- Hollow spindle of an optical encoder: joins its glass disc to a motor shaft's tail. Up to 5000 r/min.
- Datum: front face of the first bearing; plus is away from the motor.
- Bearings: two, bore 10 mm, from 0 to 5 and 6 to 11, bonded on. The set must not slip off forward.
- Fixed body round the bearings: bore 19 mm from 0 to 12.4, and 17.4 mm from -1 to 0. The hub must turn clear of it.
- Disc: glass, 33 mm outside, bore 10, 1 thick, front face at 13.05, glued. It is read 0.15 mm from a fixed plate, so it must run true.
- Shaft tail: 5.98 mm, ending at 7.8, with an M3 thread 9 deep. A 9 mm shoulder ends at -3.
- A fixed board with a 10 mm hole lies from 15.55 to 17.15. From behind it a fitter must turn the hub to the motor's poles and hold it while tightening.
- 100,000 a year.

If bore and bearing seat did not share one axis, the encoder's body would wobble, so both are turned in one chucking from 303 stainless bar. The disc's seat follows in a collet.

The 6 mm bore slips over the tail. A floor 2.5 mm thick lands on the shaft's end, and one M3 x 10 screw through it enters 7.5 mm. Nothing is clamped from the side, so the hub is not pushed off centre.

The bearing seat is 9.98 mm, with room for retaining compound. It ends at a 12.4 mm shoulder behind the second bearing, and a circlip groove in front of the first keeps the set together. The wall under that groove is 1.8 mm.

A 17.5 mm flange carries the disc, centred on a 9.96 mm spigot. Behind it a 9 mm collar passes the board with 0.5 mm to spare and stands 2.5 mm out, with two flats for an 8 mm spanner.

The model, in OpenSCAD:

```openscad
// Encoder hub. Its z counts from 1 mm in front of the first bearing; plus is away from the motor.

$fn = 96;

CLEAR = [[2, 2.4], [2.5, 2.9], [3, 3.4]];
SPIGOT_L = 4.5;
ENCODER_BEARING = [10, 19, 5, 12.9];  // 6800
BOND_PLAY = 0.02;  // for the bond: off the diameter under the bearings, off the radius in the disc
PRELOAD_WASHER = [18.6, 15.3, 0.25, 1];  // between the encoder's outer rings: 25 N; 1.9 high when free
HUB_CLIP = [9.6, 1.8, 3.3, 1.5];  // DIN 471 10 x 1
CLIP_T = 1;
CLIP_SLOT = 1.1;
COVER_AT = 96.7;
BOARD_T = 1.6;
TAIL_D = 6;  // carries the encoder's hub
SHAFT_END_AT = 110.3;
SPRING_AT = COVER_AT + SPIGOT_L;
SPRING_T = 0.3;
BASE_AT = SPRING_AT + SPRING_T;
BASE_LIP = [17.4, 1];  // diameter and thickness of the shoulder before the bearings
BASE_L = 13.4;  // its end carries the slit plate, and is turned in one chucking with the bearings' shoulder
HUB_FRONT_Z = -1.3;
ENCODER_BEARING_Z = [BASE_LIP[1], BASE_LIP[1] + ENCODER_BEARING[2] + PRELOAD_WASHER[3]];
HUB_SHOULDER_Z = ENCODER_BEARING_Z[1] + ENCODER_BEARING[2];
HUB_SHOULDER_D = 12.4;
HUB_FLANGE = [17.5, 1.5];
HUB_FLOOR_T = 2.5;
HUB_COLLAR = [9, 8, 2.5];  // diameter, width over its flats, and their height above the board
SLIT = [4.8, 7, 0.5];
OPTICAL_GAP = 0.15;  // chrome to chrome, +/-0.1 at worst; a beam within 1 degree blurs 5 um of the lines' 36
DISC = [33, 10, 1];
DISC_Z = BASE_L + SLIT[2] + OPTICAL_GAP;
DETECTOR = [5, 5, 0.9];
DETECTOR_GAP = 0.6;  // its diodes are larger than the slit plate's windows, so its place is not critical
SIGNAL_BOARD_Z = DISC_Z + DISC[2] + DETECTOR_GAP + DETECTOR[2];
HUB_END_Z = SIGNAL_BOARD_Z + BOARD_T + HUB_COLLAR[2];

// Outside of the encoder's hub, from its front: circlip groove, bearing seat, shoulder, the disc's flange and spigot, the collar.
function hub_profile() =
    let (
        seat = (ENCODER_BEARING[0] - BOND_PLAY) / 2,
        groove = HUB_CLIP[0] / 2,
        spigot_r = DISC[1] / 2 - BOND_PLAY,
        collar = HUB_COLLAR[0] / 2,
        clip = BASE_LIP[1] - CLIP_T,
        under = DISC_Z - HUB_FLANGE[1],
        disc = DISC_Z + DISC[2]
    )
    [
        [seat - 0.3, HUB_FRONT_Z], [seat, HUB_FRONT_Z + 0.3],
        [seat, clip], [groove, clip], [groove, clip + CLIP_SLOT], [seat, clip + CLIP_SLOT],
        [seat, HUB_SHOULDER_Z], [HUB_SHOULDER_D / 2, HUB_SHOULDER_Z],
        [HUB_SHOULDER_D / 2, under], [HUB_FLANGE[0] / 2, under], [HUB_FLANGE[0] / 2, DISC_Z],
        [spigot_r, DISC_Z], [spigot_r, disc],
        [collar, disc + 0.8], [collar, HUB_END_Z - 0.3], [collar - 0.3, HUB_END_Z]
    ];

floor_z = SHAFT_END_AT - BASE_AT;
bore = TAIL_D / 2;
bolt = lookup(3, CLEAR) / 2;
inside = [
    [bore, HUB_END_Z], [bore, floor_z + HUB_FLOOR_T],
    [bolt, floor_z + HUB_FLOOR_T], [bolt, floor_z],
    [bore, floor_z], [bore, HUB_FRONT_Z + 0.3], [bore + 0.3, HUB_FRONT_Z]
];

module hub() {
    collar = HUB_COLLAR[0];
    across = HUB_COLLAR[1];
    high = HUB_COLLAR[2];
    difference() {
        rotate_extrude() polygon(concat(hub_profile(), inside));
        // flats by which it is turned to the poles, and held against its bolt
        for (side = [-1, 1])
            translate([0, side * (across + collar) / 2, HUB_END_Z])
                cube([collar, collar, 2 * high], center = true);
    }
}

hub();
```
